A ribbed conduit, 23 mm across, brings fibre and hoses to a robot's welding head. It must be held at the wrist so that the loop beyond it keeps its length.
- Base: a painted aluminium joint housing, 80 mm across. It can't be drilled, since the motor is inside. Its cap starts at a seam and must still come off along the housing's axis.
- Conduit: its centre passes 22.5 mm above the housing's skin, 13 mm before that seam, at 33° to the housing's axis.
- Upper half: a separate cap, 44 mm long, closes over the conduit with two M4 screws 46 mm apart, in the plane of the conduit's centre. It is opened for service.
- The conduit swings and twists at both ends, and a snag may pull it with 100 N. The fibre inside must not kink.
- 300 a year.

The skew is no bar to a mould: with a little draft, every face draws straight along the screws. But the ring's wall, up to 8 mm thick, would have to be cored out, and 300 a year are few to carry a tool's price. So it is printed in PA12 powder, which is tough and needs no supports.

The foot is cut to the housing's 40 mm radius and bonded. It offers about 11 cm², so a 100 N pull makes only 0.09 MPa on average. But the pull acts 22.5 mm above the skin. Straight across the conduit it tilts the 32 mm wide foot with 2250 N·mm, which brings about 0.5 MPa to its edge. A snag that lifts the conduit square off the housing is worse: through the bend limiter it pulls 112 mm from the clamp's middle, and these 11 200 N·mm bring about 2 MPa to the foot's end. A foot 24 mm wide would get nearly 3 MPa there. Structural acrylic bears several MPa on roughened nylon and bare aluminium, but paint may peel first, so the paint is sanded off under the foot. It stops 1 mm short of the cap's seam. The half ring above reaches over the cap but stays 3 mm off its skin, so the cap slides out.

A plain bell mouth would not do: in half of 44 mm, a 75 mm radius turns only 17°. A wider swing would bend the conduit over the rim, where a snag may kink the fibre. So each mouth is a socket, 32 mm across and 18 mm deep, for the root of a tapered polyurethane bend limiter, and a rib in the socket holds it. To keep the conduit's centre on a 90 mm radius while 100 N pull it square to the bore, the root needs a bending stiffness of 100 × 90² = 810 000 N·mm². Its section, 32 mm outside and 23.7 mm inside, has 36 000 mm⁴, and polyurethane of 25 MPa, about 90 Shore A, makes that 900 000 N·mm². A quarter turn on this radius takes 140 mm of limiter beyond the mouth. Both limiters are slid on the conduit before it is laid in.

The cap's designer is asked for the same sockets, the loop's designer to allow for 140 mm of limiter on each side, and the fibre's designer for a fibre that may bend to 80 mm. A snag that folds the conduit back past 90° bends it tighter, and may still kink the fibre. Whether the arm's paths can rule that out is put to the lead engineer. A rib 1.5 mm wide in the middle lies in one of the conduit's grooves and stops it from creeping.

The ears are 8.5 mm thick, enough for 8 mm brass inserts, because screws cut straight into nylon would wear out with repeated opening. A snag that lifts the limiter pulls each screw with about 800 N, and such an insert holds well over 1000 N in nylon.

The model, in CadQuery:

```python
"""Wrist clamp, the lower half. It is bonded to the joint housing, and leaves that housing's cap free.
The origin lies on the conduit's centre, with z along the conduit and x away from the housing."""

import math
import cadquery as cq

SMALL_R = 40
CONDUIT_R = 11.55
EAR_R = 5.5
GUIDE_L, GUIDE_R, GUIDE_EAR_Y, GUIDE_EAR_H = 44, 19.5, 23, 8.5
LIMITER_R, LIMITER_L, LIMITER_RIB = 16, 18, (7, 9)  # a bend limiter's root: its radius, its depth in the mouth, and where a rib holds it
CLAMP_FOOT_W = 32  # bears the limiter's lever on the bond
CLAMP_RISE = 22.5
CLAMP_TURN = 33
CLAMP_INSET = 13


def turned(profile):
    return cq.Workplane("XZ").polyline(profile).close().revolve(360, (0, 0, 0), (0, 1, 0))


def guide_bore():
    """The conduit's seat, and at each end a socket for a bend limiter, with a rib that lies in the limiter's groove."""
    half, (low, high) = GUIDE_L / 2, LIMITER_RIB
    socket = [(CONDUIT_R, half - LIMITER_L), (LIMITER_R, half - LIMITER_L), (LIMITER_R, low), (LIMITER_R - 1.2, low), (LIMITER_R - 1.2, high), (LIMITER_R, high),
              (LIMITER_R, half - 1), (LIMITER_R + 2, half + 1), (0, half + 1)]
    return turned([*socket, *((r, -z) for r, z in socket[::-1])])


def guide_half(foot):
    """Half a ring: the base. Its rib lies in a groove of the conduit, and so keeps the loop's length."""
    ears = cq.Workplane("YZ").slot2D(2 * GUIDE_EAR_Y + 2 * EAR_R, 2 * EAR_R).extrude(GUIDE_EAR_H, both=True)
    rib = cq.Workplane("XY").circle(CONDUIT_R + 1).circle(CONDUIT_R - 1.2).extrude(0.75, both=True)
    holes = (
        cq.Workplane("YZ")
        .pushPoints([(-GUIDE_EAR_Y, 0), (GUIDE_EAR_Y, 0)])
        .circle(5 / 2)
        .extrude(GUIDE_EAR_H + 1, both=True)
    )
    cap_side = cq.Workplane("YZ").rect(2 * GUIDE_L, 2 * GUIDE_L).extrude(GUIDE_L)
    return (
        cq.Workplane("XY")
        .circle(GUIDE_R)
        .extrude(GUIDE_L / 2, both=True)
        .union(foot)
        .union(ears)
        .cut(guide_bore())
        .union(rib)
        .cut(holes)
        .cut(cap_side)
    )


turn = math.radians(CLAMP_TURN)
housing = cq.Plane(origin=(-CLAMP_RISE - SMALL_R, 0, 0), xDir=(1, 0, 0), normal=(0, math.sin(turn), math.cos(turn)))
housing_body = cq.Workplane(housing).circle(SMALL_R).extrude(GUIDE_L, both=True)
housing_cap = cq.Workplane(housing).workplane(offset=CLAMP_INSET - 1).rect(4 * GUIDE_L, 4 * GUIDE_L).extrude(GUIDE_L)

foot = (
    cq.Workplane("YZ")
    .rect(CLAMP_FOOT_W, GUIDE_L - 2)
    .extrude(-CLAMP_RISE - 8)
    .edges("|X")
    .fillet(4)
    .cut(housing_body)
    .cut(housing_cap)
)

result = guide_half(foot)
```
